The USB socket in the floor of a waterproof tabletop robot seals itself, but we want its contacts kept dry and clean. Design the cover. It must open with a fingernail, stay attached, and swing clear of a cable's plug.

Datum: the robot's axis, y to the rear, heights from the table. The floor is at 21.4 mm. The socket sits in a pocket centred on (26.3, 0), measuring 8.6 by 12.4 mm with 2 mm corners and 3 mm deep. Its shell, 3 by 7.6 mm, ends 1.2 mm inside the pocket's mouth. Just outboard, at a radius of 31.2 mm, stands the leg wall. The space toward the rear is open for a finger.

A grille under the floor can hold an end for you at (13.2, 15.8): it has a 3.3 mm hole in a recess 0.8 mm deep and 5.3 mm across. A slot 4.2 mm wide leads from the recess toward (23.2, 0.5), and the grille is cut away round the pocket. Stay 15 mm off the table. We build 20,000 robots a year, one cover each.

Sealing, bending and staying attached can all be done by one piece of compression-moulded silicone.

The body stands 2.8 mm into the pocket with 0.15 mm clearance, except at one rib that is 0.4 mm oversize on each side. Only the rib seals, so the push stays light, and the body tapers above it to find its way in. A hollow of 3.8 by 8.4 mm clears the socket's shell.

The cap is 1.2 mm thick and laps the pocket by 0.6 mm on three sides. On the fourth it ends flush, because the leg wall is too close.

A tab 5.6 mm wide reaches 5 mm past the cap toward the rear. It hangs 2.4 mm below the floor, so a nail gets in over it.

The strap, 3.4 by 1 mm, ends in a 5 mm disc with a 3 mm stud. In the 0.8 mm recess the disc is nipped by 0.2 mm, and the stud stops it pulling out.

CAD program (build123d, mm):

```python
"""USB plug."""

import math
from build123d import *

def tan(degrees):
    return math.tan(math.radians(degrees))


DRAFT = 1
PIN_DRAFT = 0.6
ROOT_R = 0.5
UNDER_Z = 21.4
LEAD_IN = 0.4
USB_X = 26.3
USB_POCKET = (8.6, 12.4)
USB_POCKET_R = 2
USB_POCKET_Z = 24.4
USB_SHELL = (3, 7.6)
BUNG_CAP_T, BUNG_LAP, BUNG_RIB, BUNG_PLAY = 1.2, 0.6, 0.4, 0.4
TAB_W, TAB_L, TAB_T, TAB_GAP = 5.6, 5, 1.6, 2.4  # the tab hangs clear of the floor and reaches toward the rear
TETHER_W = 3.4
TETHER_T = 1
TETHER_ROOT = (23.2, 0.5)
TETHER_END = (13.2, 15.8)
TETHER_END_D = 5
STUD_D = 3
STUD_L = 2
ON_FLOOR = (Align.CENTER, Align.CENTER, Align.MIN)


def posts(places, root, tip, d, draft=DRAFT, mode=Mode.ADD):
    """Round bosses or core pins along z, d across at the tip and growing toward the root."""
    grown = d / 2 + abs(tip - root) * tan(draft)
    with Locations(*[(x, y, min(root, tip)) for x, y in places]):
        if draft:
            Cone(*((grown, d / 2) if root < tip else (d / 2, grown)), abs(tip - root), align=ON_FLOOR, mode=mode)
        else:
            Cylinder(d / 2, abs(tip - root), align=ON_FLOOR, mode=mode)


def pegs(places, root, tip, d, draft=PIN_DRAFT):
    """Locating pegs along z, d across at the root, with a lead-in."""
    neck = tip - math.copysign(LEAD_IN, tip - root)
    d -= 2 * abs(neck - root) * tan(draft)
    posts(places, root, neck, d, draft)
    posts(places, neck, tip, d - 2 * LEAD_IN * tan(30), 30)


def along_tether(length, aside=0):
    """A place on the USB plug's tether, from its end; x points along it."""
    run = Vector(*TETHER_ROOT) - Vector(*TETHER_END)
    return Pos(*TETHER_END) * Rot(0, 0, math.degrees(math.atan2(run.Y, run.X))) * Pos(length, aside)


def tether(play):
    """The USB plug's tether in plan, with the disc at its end."""
    with BuildSketch(mode=Mode.PRIVATE) as plan:
        with Locations(along_tether(0)):
            Circle(TETHER_END_D / 2 + play)
            Rectangle(math.dist(TETHER_ROOT, TETHER_END), TETHER_W + 2 * play, align=(Align.MIN, Align.CENTER))
    return plan.sketch


with BuildPart() as plug:
    with BuildSketch(Plane.XY.offset(UNDER_Z)):
        with Locations((USB_X - BUNG_LAP / 2, 0)):
            RectangleRounded(USB_POCKET[0] + BUNG_LAP, USB_POCKET[1] + 2 * BUNG_LAP, USB_POCKET_R + BUNG_LAP)
    extrude(amount=-BUNG_CAP_T)
    with BuildSketch(Plane.XY.offset(UNDER_Z)):
        add(tether(0))
    extrude(amount=-TETHER_T)
    pegs([TETHER_END], UNDER_Z - TETHER_T, UNDER_Z - TETHER_T - STUD_L, STUD_D)
    with BuildSketch(Plane.YZ.offset(USB_X - BUNG_LAP / 2)):  # the tab: a finger's nail goes in over it
        y, top = USB_POCKET[1] / 2 + BUNG_LAP, UNDER_Z - TAB_GAP
        Polygon((y, UNDER_Z), (y - TAB_T, UNDER_Z), (y - TAB_T, top - TAB_T), (y + TAB_L, top - TAB_T), (y + TAB_L, top), (y, top), align=None)
        fillet(vertices().group_by(Axis.Y)[0], ROOT_R)
    extrude(amount=TAB_W / 2, both=True)
    for z, grow in ((0, -0.15), (0.7, -0.15), (1.1, BUNG_RIB), (1.6, BUNG_RIB), (USB_POCKET_Z - UNDER_Z - 0.2, -0.3)):  # body, sealing rib, lead-in
        with BuildSketch(Plane.XY.offset(UNDER_Z + z)):
            with Locations((USB_X, 0)):
                RectangleRounded(*(v + 2 * grow for v in USB_POCKET), USB_POCKET_R + grow)
    loft(ruled=True)
    with BuildSketch(Plane.XY.offset(UNDER_Z)):
        with Locations((USB_X, 0)):
            RectangleRounded(*(v + 2 * BUNG_PLAY for v in USB_SHELL), 1)
    extrude(amount=4, mode=Mode.SUBTRACT)

result = plug.part
```
